An air shower's doors shut against upright stops on the jambs, which carry the seal. Design the stop.

- It stands on a flat stainless jamb, between deck and ceiling, 1980 mm apart.
- The shut door's inner face is the datum. The seal, a self-adhesive rubber lip 12 mm wide, needs a flat face 3.6 mm behind it.
- The doorway must keep 750 mm of its 800 clear between two stops.
- A 300 N shove on the shut door's handle puts about 250 N on the stop at the lock side.
- People brush past it, and it is wiped with alcohol. It must have no open edge or pocket that holds dust.
- Needed: 1,200 a year.

A folded angle would carry the seal, but it leaves a raw edge and an open back facing the user. A closed rectangular tube has neither, and needs only a saw cut. I take stainless 304, 20 x 10 mm with a 1 mm wall, which can be welded to the jamb.

The 20 mm side faces the door. Its corners are rounded at 1.5 mm, so 17 mm is flat, enough for the 12 mm seal with some room to place it. Two stops leave 760 mm between them.

The 10 mm side lies on the jamb. The shove of 250 N acts at most 20 mm out from there and is shared along a joint nearly 2 m long. The rounded corners leave a groove 1.5 mm deep on both sides of that joint, which would hold dust. Short welds in the grooves hold the tube, and sealant fills the rest of them, smoothed off over the full length.

The tube is cut to 1979.6 mm. The 0.2 mm left at each end lets it go in without force, and is closed with sealant.

The part in build123d (millimetres):

```python
"""Jamb stop. It stands along z, with the origin in its middle; the jamb lies at x = 10 and the shut door's inner face at y = 8.6."""

from build123d import *

HEIGHT = 2100
BASE_H, ROOF_H = 50, 70
SEAM = 0.2  # gap at each end, closed with sealant
CEILING = HEIGHT - ROOF_H
CABINET_H = CEILING - BASE_H
TUBE_WALL = 1.2
TUBE_R = 2
STOP_W, STOP_T, STOP_WALL, STOP_R = 20, 10, 1, 1.5
CUT = Mode.SUBTRACT


def box_section(w, h, wall=TUBE_WALL, r=TUBE_R):
    with BuildSketch() as section:
        RectangleRounded(w, h, r)
        RectangleRounded(w - 2 * wall, h - 2 * wall, r - wall, mode=CUT)
    return section.sketch


length = CABINET_H - 2 * SEAM

with BuildPart() as stop:
    extrude(box_section(STOP_W, STOP_T, STOP_WALL, STOP_R), length / 2, both=True)

result = stop.part
```
